Twelve castings stand on this plate while a drawer carries them to a handling arm; each has a round foot of 28 mm and its centre of gravity about 85 mm up, and the drawer stops from 0.2 m/s within 8 mm. From the middle of the plate's front edge, two steel bushes of 11.92 mm locate it at (350, 28) and (−350, 465) mm, it rests on two 30 mm wide steel ribs centred at y = 28 and 465, the drawer's rims leave 772 mm of width, and the next plate begins 482 mm behind this one's front edge. The gripper needs 110 mm between parts, the rated load is 500 N, coolant must drain down, one person swaps plates by hand, and 60 are needed a year.

Stopping gives 0.2² / (2 × 0.008) = 2.5 m/s², but a free-standing casting tips at 9.81 × 14 / 85 = 1.6 m/s². So each one stands in a nest, 29 mm wide and 10 mm deep, with a 10 mm drain through its floor.

Acetal doesn't mark the parts, stands coolant and routs cleanly. Nests, holes and outline are cut from one side in one set-up. The plate is 768 × 480 × 15 mm and weighs about 8 kg, so one person can lift it. Two rows of six nests keep the 110 mm pitch. With 500 N it sags about 0.8 mm between the ribs at first; creep is still to be tested.

Acetal outgrows the steel by 0.8 mm in 10 K between the bushes. One bush therefore gets a 12 mm hole and the other a slot that runs 3 mm each way toward the first. With only 2 mm beside the plate, fingers need notches in its edges. One in the left edge isn't enough to swap the plate by hand: lifting that side alone tilts the plate until the 12 mm hole, with 0.08 mm of play, jams on its bush. So there are two of 120 × 25 mm, one in each side edge, centred at y = 240 mm; each leaves 27 mm for the fingers, and the plate lifts level.

CAD program (build123d, mm):

```python
"""Upper fixture plate."""

import math
from collections import namedtuple
from functools import cache
from build123d import *

PLATE_W = 768
PLATE_L = 480
PLATE_T = 15
NEST_PITCH = 110
NESTS = 6
RIB_Y = (28, 465)
LOCATOR_X = 350
NOTCH_L, NOTCH_D, NOTCH_Y, DRAIN_D = 120, 25, 240, 10
Drawer = namedtuple("Drawer", "name floor tray_h cheek out rib_h rows")
UPPER = Drawer("Upper", floor=1042, tray_h=78, cheek=150, out=270, rib_h=70, rows=(195, 440))
LEAD_IN = 0.8
X, Y, Z, CUT = Vector(1, 0, 0), Vector(0, 1, 0), Vector(0, 0, 1), Mode.SUBTRACT
ON_END = (Align.CENTER, Align.CENTER, Align.MIN)
Seat = namedtuple("Seat", "at along d high hollow to mouth", defaults=(0, None, 0))


def facing(at, along, across=None):
    """A place whose z points along a direction."""
    return Plane(at, x_dir=across or (Y if abs(Vector(along).X) > 0.9 else X - Vector(along) * Vector(along).X), z_dir=along).location


def slab(w, h, r, z0, z1, at=(0, 0), mode=Mode.ADD, plane=Plane.XY, taper=0):
    """A rectangle with round corners, from z0 to z1."""
    with BuildSketch(plane.offset(z0)) as outline:
        with Locations(at):
            RectangleRounded(w, h, r)
    extrude(outline.sketch, z1 - z0, taper=taper, mode=mode)


def rods(d, at, along, length, mode=Mode.ADD):
    with Locations(*[facing(p, along) for p in at]):
        Cylinder(d / 2, length, align=ON_END, mode=mode)


def polygon(points, plane):
    with BuildSketch(plane) as outline:
        Polygon(*[p[:2] for p in points], align=None)
        for x, y, r in (p for p in points if len(p) > 2):
            fillet(outline.vertices().sort_by_distance((x, y, 0))[0], r)
    return outline.sketch


def turned(profile, place=Location(), mode=Mode.ADD):
    """A profile of (radius, z), revolved about the z of a place."""
    revolve(polygon(profile, Plane(place * Plane.XZ.location)), Axis(Plane(place).origin, Plane(place).z_dir), mode=mode)


def hull(plane, a, ra, b, rb):
    """Two circles on the x of a plane, at a and b, and the tangents between them."""
    sine = (ra - rb) / (b - a)
    pa, pb = [(c + r * sine, r * math.sqrt(1 - sine**2)) for c, r in ((a, ra), (b, rb))]
    with BuildSketch(plane) as outline:
        with BuildLine():
            Line(pb, pa)
            ThreePointArc(pa, (a - ra, 0), (pa[0], -pa[1]))
            Line((pa[0], -pa[1]), (pb[0], -pb[1]))
            ThreePointArc((pb[0], -pb[1]), (b + rb, 0), pb)
        make_face()
    return outline.sketch


def machine(seats):
    """Milled faces, pilots and pockets: round, or a slot that runs on to a second centre. A pilot has a lead-in at the height of its mouth."""
    for s in seats:
        if s.to:
            run = Vector(s.to) - Vector(s.at)
            extrude(hull(Plane(s.at, x_dir=run, z_dir=s.along), 0, s.d / 2, run.length, s.d / 2), s.high, dir=s.along, mode=CUT)
        else:
            rods(s.d, [s.at], s.along, s.high, CUT)
        if s.mouth:
            r, low = s.d / 2 - 0.2, s.mouth - LEAD_IN - 0.2
            turned([(0, low), (r, low), (r + 2 * LEAD_IN, low + 2 * LEAD_IN), (0, low + 2 * LEAD_IN)], facing(s.at, s.along), CUT)


def moved(place, points):
    return [(place * Pos(p)).position for p in points]


LOCATORS = [(LOCATOR_X, RIB_Y[0], 0), (-LOCATOR_X, RIB_Y[1], 0)]
NEST_X = [(k - (NESTS - 1) / 2) * NEST_PITCH for k in range(NESTS)]
NEST_D, NEST_DEEP, SLOT_L, SLOT_W, SLOT_DEEP, SLOT_ANGLE, LOCATOR_D = 29, 10, 110, 15, 5, -22, 12
SLIP = (Vector(LOCATORS[1]) - Vector(LOCATORS[0])).normalized() * 3
LOCATOR_HOLES = [Seat(Vector(LOCATORS[0]) - Z * PLATE_T, Z, LOCATOR_D, PLATE_T), Seat(Vector(LOCATORS[1]) - SLIP - Z * PLATE_T, Z, LOCATOR_D + 0.1, PLATE_T, to=Vector(LOCATORS[1]) + SLIP - Z * PLATE_T)]


def nests(d):
    """Round nests for parts that stand, slots for parts that lie."""
    if d is UPPER:
        return [Seat((x, y, -NEST_DEEP), Z, NEST_D, NEST_DEEP) for y in d.rows for x in NEST_X]
    ends = [moved(Pos(x, y, -SLOT_DEEP) * Rot(0, 0, SLOT_ANGLE), [(-SLOT_L / 2, 0), (SLOT_L / 2, 0)]) for y in d.rows for x in NEST_X]
    return [Seat(a, Z, SLOT_W, SLOT_DEEP, to=b) for a, b in ends]


def drains(d):
    return [Seat((x, y, -PLATE_T), Z, DRAIN_D, PLATE_T) for y in d.rows for x in NEST_X]


@cache
def make_fixture_plate(d):
    with BuildPart() as part:
        slab(PLATE_W, PLATE_L, 6, -PLATE_T, 0, (0, PLATE_L / 2))
        for x in (-PLATE_W / 2, PLATE_W / 2):  # a hold for each hand, so that the plate lifts level off its bushes
            slab(2 * NOTCH_D, NOTCH_L, 6, -PLATE_T, 0, (x, NOTCH_Y), CUT)
        machine(nests(d) + drains(d) + LOCATOR_HOLES)
    return part.part


result = make_fixture_plate(UPPER)
```
